Children change AA cells through an opening in the underside of a toy's battery case, and this door closes it. From the case's centre, the shell is a flattened tube 38 × 18.5 mm with 1.6 mm walls. The opening is 53 mm long, and its long edges cut the rounded sides squarely, at 45°. At the rear it continues as a recess 7.1 mm wide and 3.2 mm deep about x = -7, out through the end. Two cells of up to 14.5 mm lie at x = ±7.3, z = 0. A brass M2 thread waits at (-7, 31.3) from z = 0 upward. The screw is M2 × 12 with a 4 mm head 1.6 mm high; only its last 5 mm is threaded, and the rest is necked to 1.4 mm. Toy rules demand a tool to open it and a screw that stays with the door. 60,000 a year.

One screw is enough if the other end hooks in. Two hooks, each 3 mm wide, lap 1.55 mm over the inside of the case's front edge, so the door swings up and closes on a single ear at the rear.

The door continues the 1.6 mm shell in moulded ABS with 0.15 mm of play all round. Its long edges lie on the 45° cut, so it seats there and cannot fall through. Two ribs at y = ±15, hollowed to 14.8 mm, cradle the cells.

The ear is 3.2 mm thick. A well 1.8 mm deep sinks the screw head, and the remaining 1.4 mm is tapped M2 after moulding. The hole is moulded at 1.6 mm, the tapping size of M2: at 2 mm it would be as wide as the thread itself, so a tap would have nothing to cut and the screw would drop out of the door. The screw's thread is run through once; from then on the 1.4 mm neck turns freely in the hole. When undone, the thread meets the tapped ear from inside and the screw stays with the door.

The part in OpenSCAD (millimetres):

```openscad
// Battery door. It cradles the cells. Two hooks go over the tray's front edge, inside; the ear is tapped, so that its necked screw stays with it when undone.

$fn = 96;
eps = 0.01;

PITCH = 7;
BLOCK_DRAFT = 0.6;
WALL = 1.6;
WELL = 4.6;
CASE_WIDTH = 38;
CASE_LENGTH = 70;
CASE_HEIGHT = 18.5;
CELL_LENGTH = 50.3;
CELL_BAY = 14.8;
CELL_X = 7.3;
CRADLE_Y = 15;
RIB = 1.2;
CASE_FLAT = (CASE_WIDTH - CASE_HEIGHT) / 2;  // half the width of the flat top and bottom
DOOR_LENGTH = 53;
DOOR_BEVEL = 45;
DOOR_PLAY = 0.15;
HOOK_X = 3.8;
HOOK_WIDTH = 3;
HOOK_REACH = 1.7;
DOOR_SCREW_AT = [-PITCH, 31.3];
EAR_WIDTH = 6.8;
EAR_HEIGHT = 3.2;
EAR_WELL = 1.8;
DOOR_SCREW = 2;
CONTACT_WIDTH = 12.8;

hole = DOOR_SCREW - 0.4;  // the tapping size of M2: its diameter less its pitch

bottom = -CASE_HEIGHT / 2;
edge = CELL_X + CONTACT_WIDTH / 2;

// The section of the flattened tube.
module case_section(inset = 0) {
    hull()
        for (x = [-CASE_FLAT, CASE_FLAT])
            translate([x, 0]) circle(CASE_HEIGHT / 2 - inset);
}

// A drafted rib whose root, at z0, spans xs and ys.
module rib(xs, ys, z0, z1) {
    size = [xs[1] - xs[0], ys[1] - ys[0]];
    inset = 2 * (z1 - z0) * tan(BLOCK_DRAFT);
    translate([(xs[0] + xs[1]) / 2, (ys[0] + ys[1]) / 2, z0])
        linear_extrude(z1 - z0, scale = [1 - inset / size[0], 1 - inset / size[1]])
            square(size, center = true);
}

// The section of the opening in the tray's bottom. Its long edges are square to the shell, so the door seats on them.
module doorway(play = 0) {
    x = CASE_FLAT - play / cos(DOOR_BEVEL);
    low = x + CASE_HEIGHT * tan(DOOR_BEVEL);
    polygon([[-x, 0], [-low, -CASE_HEIGHT], [low, -CASE_HEIGHT], [x, 0]]);
}

module shell() {
    rotate([90, 0, 0])
        linear_extrude(DOOR_LENGTH - 2 * DOOR_PLAY, center = true)
            intersection() {
                difference() {
                    case_section();
                    case_section(WALL);
                }
                doorway(DOOR_PLAY);
            }
}

module hook() {
    translate([0, DOOR_PLAY - DOOR_LENGTH / 2, bottom + WALL])
        rotate([90, 0, 90])
            linear_extrude(HOOK_WIDTH, center = true)
                polygon([
                    [0, -0.2], [2, -0.2], [2, RIB], [-HOOK_REACH, RIB],
                    [-HOOK_REACH, 0.35], [-HOOK_REACH + 0.5, 0.05], [0, 0.05]
                ]);
}

// The tab of the door that carries its screw.
module door_ear() {
    x = DOOR_SCREW_AT[0];
    half = EAR_WIDTH / 2;
    rib([x - half, x + half], [DOOR_LENGTH / 2 - 0.4, CASE_LENGTH / 2 - 0.7], bottom, bottom + EAR_HEIGHT);
}

difference() {
    union() {
        difference() {
            union() {
                shell();
                for (y = [-CRADLE_Y, CRADLE_Y])
                    rib([-edge, edge], [y - RIB / 2, y + RIB / 2], bottom + WALL - 0.2, bottom + 5);
                for (x = [-HOOK_X, HOOK_X])
                    translate([x, 0, 0]) hook();
            }
            // the cells
            for (x = [-CELL_X, CELL_X])
                translate([x, 0, 0])
                    rotate([90, 0, 0])
                        cylinder(d = CELL_BAY, h = CELL_LENGTH + 2, center = true);
        }
        door_ear();
    }
    // the screw
    translate([DOOR_SCREW_AT[0], DOOR_SCREW_AT[1], bottom - eps]) {
        cylinder(d = WELL - 0.2, h = EAR_WELL + eps);
        cylinder(d = hole, h = -bottom + eps);
    }
}
```
